The steel lever of a hand tool needs a soft cover where the hand holds it. The lever's bar is 16 mm in diameter and 206 mm long with a rounded free end; over its first 15 mm it blends from a neck section 14.7 mm high, 10 mm wide below and 20 mm wide above. The user pumps with up to 250 N, often in wet or oily gloves, and the cover must neither turn nor creep off; about 24 mm of air separates the bare bar from another part that the same hand squeezes, so at least 18 mm should remain. Volume is 4,000 a year, at low cost.

Soft PVC stands oil and rain, is cheap and feels warmer than steel. I mould it straight over the finished lever, so that it holds along the whole bar without glue or a separate fitting step.

The wall is 1.8 mm everywhere, which makes the round part 19.6 mm across and takes less than 2 mm from the air below. An even wall also cools evenly. The cover follows the blend at the neck, where the section is no longer round, and that shape keeps it from turning. The free end is closed and rounded, so it does not dig into the palm. The mould closes on the neck, and two opposite gates halfway along fill both sides at once, which keeps the bar in the middle.

The part in FreeCAD (millimetres):

```python
"""Grip."""

import FreeCAD as App
import Part
from FreeCAD import Vector

BAR_D = 16
BAR_START = (79, 48.5)
BAR_L = 206
FLANGE_W = 18
WEB_T = 8
BLEND_L = 15
FORK_TOP = [(0, 10), (21.5, 27.5)]
NECK_TOP = [FORK_TOP[-1], (41, 38.5), (60, 49.5), (BAR_START[0] + 1, 55)]
GRIP_WALL = 1.8


def bar_body(wall):
    """The round bar with its blend from the neck's section, along z; with a wall, the outside of the grip."""
    r, top = BAR_D / 2 + wall, NECK_TOP[-1][1] - BAR_START[1] + 0.2
    root = [
        Vector(-WEB_T / 2 - 1, -BAR_D / 2, 0),
        Vector(WEB_T / 2 + 1, -BAR_D / 2, 0),
        Vector(FLANGE_W / 2 + 1, top, 0),
        Vector(-FLANGE_W / 2 - 1, top, 0),
    ]
    section = Part.makePolygon(root + root[:1])
    # corners rounded by 1.5, then grown by the wall
    section = section.makeOffset2D(-1.5).makeOffset2D(1.5 + wall)

    # the circle starts at -y, in the middle of the section's bottom side
    circle = Part.makeCircle(r, Vector(0, 0, BLEND_L))
    blend_end = Part.Wire([circle.rotated(Vector(0, 0, 0), Vector(0, 0, 1), -90)])

    blend = Part.makeLoft([section, blend_end], True)
    bar = Part.Face(blend_end).extrude(Vector(0, 0, BAR_L + wall - BLEND_L))
    body = blend.fuse(bar)
    top_edge = max(body.Edges, key=lambda e: e.CenterOfMass.z)
    return body.makeFillet(r - 2, [top_edge])


grip = bar_body(GRIP_WALL).cut(bar_body(0))

result = grip
Part.show(result)
```
